Two swinging arms drive the ratchet wheel of a hand-powered tube bender. This is the arm above the wheel. Positions are in mm from the main axis, x outward along the arm.

- It swings on a lined bush, 42 mm outside and 12 mm long. Thrust rings leave 13.6 mm: 0.6 below the arm and 1 above.
- An 18 mm drive pin works at x 448 and must slide out to 471. It pushes back with 4.4 kN.
- A link pulls an 18 mm pin at x 526. About 12 kN presses on this arm.
- A spacer with a 16 x 3 mm spigot meets the underside at x 497. An M8 countersunk screw holds it from above.
- A plate slides 0.3 mm above the arm there.
- Screws: M6 spring stud at x 340, M16 wheel steady at x 383.
- At the end of a pull, upright pins may stand at (48, -8), 18 mm thick, and at (97, -17) and (138, -25), 22 mm.
- 500 a year.

The arm is a flat bar of 12 mm S355, as thick as its bush is long, with 0.6 mm free below it and 1 mm above. A laser cuts outline and slot. The holes for bush and link pin are bored or reamed, and the two screw holes are tapped.

The drive pin runs in a slot 18.6 mm wide, from x = 448 to 471 between end centres. The arm is 56 mm wide, which leaves 18.7 mm of steel on each side. At the link pin, 12,000 / (18 x 12) = 56 N/mm².

Near the axis one edge is hollowed out to y = 4, then slopes back to full width at x = 244. Without this the arm would strike the upright pins at the end of a pull. Beside the pins the arm is still at least 24 mm wide.

The spacer sits in a 16 mm seat, 3.5 mm deep, so its spigot keeps this arm in step with the other. Its screw is countersunk because a plate slides just above.

The model, in OpenSCAD:

```openscad
// Upper rocker.

$fn = 96;

PLATE = 12;
PLAY = 0.3;
EDGE = 0.5;
M6 = 6;
M16 = 16;
CLEAR_M8 = 9;
PIN_D = 18;
HUB_BUSH_D = 42;  // ISO 3547 bushes, lined with PTFE to run dry
SEAT_R = 448;
ROCKER_W = 56;
ROCKER_TAIL = 31;
ROCKER_END = 543;
STUD_R = 340;
PAD_R = 383;
SPACER_R = 497;
DRIVEN_R = 526;
SPACER_SPIGOT = [16, 3];  // it keeps the rockers in step
ROCKER_RELIEF = [[26, -ROCKER_W / 2, 15], [42, 4, 13], [62, 4, 100], [225, -ROCKER_W / 2, 200]];  // clears the upright pins at the end of a pull
SINK_D = 18.5;  // for an ISO 10642 M8 head
PAWL_LIFT = 23;
SLOT_W = PIN_D + 2 * PLAY;

ARC_STEPS = 24;
eps = 0.01;

function unit(v) = v / norm(v);

// The arc of radius r that rounds corner b on the way from a to c.
function corner_arc(a, b, c, r) =
    let (
        u = unit(b - a),
        v = unit(c - b),
        heading = atan2(u[1], u[0]),
        turn = atan2(cross(u, v), u * v),
        side = sign(turn),
        start = b - u * r * tan(abs(turn) / 2),
        centre = start + side * r * [-u[1], u[0]]
    )
    [for (i = [0 : ARC_STEPS])
        let (h = heading + turn * i / ARC_STEPS)
        centre + side * r * [sin(h), -cos(h)]];

// An outline through corners [x, y, radius].
module rounded(corners) {
    n = len(corners);
    xy = [for (c = corners) [c[0], c[1]]];
    polygon([for (i = [0 : n - 1])
        each corner_arc(xy[(i + n - 1) % n], xy[i], xy[(i + 1) % n], corners[i][2])]);
}

module holes(d, places) {
    for (p = places)
        translate(p) circle(d = d);
}

module spigot_seats(spigot, z, places) {
    for (p = places)
        translate([p[0], p[1], z])
            cylinder(d = spigot[0], h = 2 * (spigot[1] + EDGE), center = true);
}

module countersink_hole(d, sink_d, depth) {
    translate([0, 0, -depth - eps])
        cylinder(d = d, h = depth + 2 * eps);
    // 90 degree head
    translate([0, 0, -(sink_d - d) / 2])
        cylinder(r1 = d / 2, r2 = sink_d / 2 + eps, h = (sink_d - d) / 2 + eps);
}

module rocker(relief = []) {
    w = ROCKER_W / 2;
    difference() {
        rounded(concat(
            [[-ROCKER_TAIL, 11, 2], [-ROCKER_TAIL, -11, 2], [-12, -w, 2]],
            relief,
            [[ROCKER_END, -w, 24], [ROCKER_END, w, 24], [-12, w, 2]]
        ));
        hull()
            holes(SLOT_W, [[SEAT_R, 0], [SEAT_R + PAWL_LIFT, 0]]);
        holes(HUB_BUSH_D, [[0, 0]]);
        holes(M16, [[PAD_R, 0]]);
        holes(PIN_D, [[DRIVEN_R, 0]]);
    }
}

difference() {
    linear_extrude(PLATE)
        difference() {
            rocker(ROCKER_RELIEF);
            holes(M6, [[STUD_R, 0]]);
        }
    translate([SPACER_R, 0, PLATE])
        countersink_hole(CLEAR_M8, SINK_D, PLATE);
    spigot_seats(SPACER_SPIGOT, 0, [[SPACER_R, 0]]);
}
```
